At the end of a lifting timber conveyor a gate stops the wood. The gate's carrier hangs on the lifted frame at two places, 300 mm to each side of the middle, and this part makes the seat at each.

The frame ends in a level cross tube of steel, 45 mm high, with 3 mm walls and 6 mm outer corners. The tube is 620 mm long and welded between two side rails, whose capped ends are as high and lie flush with its face. The carrier's back is a 12 mm upright plate that must stand 15 mm in front of the tube's face. At each seat it has two 12 mm holes, 18 and 63 mm above the tube's underside. It must come off for service, from the front only.

An arriving pack pushes the gate away from the frame with 1300 N, 241 mm above the tube's underside. The two seats share this. Yearly need: 80.

The upper hole lies 18 mm above the tube, so the seat has to stand up past it. I saw an 80 mm length of 40 x 15 mm S235 flat bar and weld it to the tube's face, level with the underside. The bar's thickness sets the carrier's distance. The pad reaches 320 mm from the middle and the tube only 310, so it laps 10 mm onto the rail's cap; the weld seam between them is ground flush before the pad goes on.

Both holes are tapped M10 right through, since the screws can only be turned from the front. M10 x 25 screws with 2 mm washers reach 11 mm into the pad, and so end 4 mm short of the tube's wall.

The push tips the carrier about the pad's lower edge. If the upper screw alone resists, it pulls with 650 × 241 / 63 = 2.5 kN. The tube's flat face ends 24 mm below that screw, so the pad bends there with 2500 × 24 / (40 × 15² / 6) = 40 N/mm². Mild steel is ample.

The part in CadQuery (millimetres):

```python
"""Gate pad."""

import cadquery as cq

FINGER_GAP = 25  # ISO 13854: what a closing gap leaves for a finger
BASE_TOP = 534
LIFT_BODY_H = 57
ROD_SOCKET = (40, 18, 2)  # pocket for the rod of a cylinder that lifts the frame: length, width, depth
LIFT_ROD_OUT = FINGER_GAP + ROD_SOCKET[2]
CYLINDER_PLATE = (140, 75, 6)
ROD_PLATE = (155, 75, 10)
CYLINDER_Z = BASE_TOP + CYLINDER_PLATE[2]
ROD_PLATE_Z = CYLINDER_Z + LIFT_BODY_H + LIFT_ROD_OUT - ROD_SOCKET[2]
LIFT_UNDER = ROD_PLATE_Z + ROD_PLATE[2]
GATE_PAD = (15, 40, 80)
GATE_SCREW_ZS = (650, 695)


pad = (
    cq.Workplane("XY")
    .box(*GATE_PAD, centered=(False, True, False))
    .copyWorkplane(cq.Workplane("YZ"))
    .pushPoints([(0, z - LIFT_UNDER) for z in GATE_SCREW_ZS])
    .circle(10 / 2)
    .cutBlind(GATE_PAD[0])
)

result = pad
```
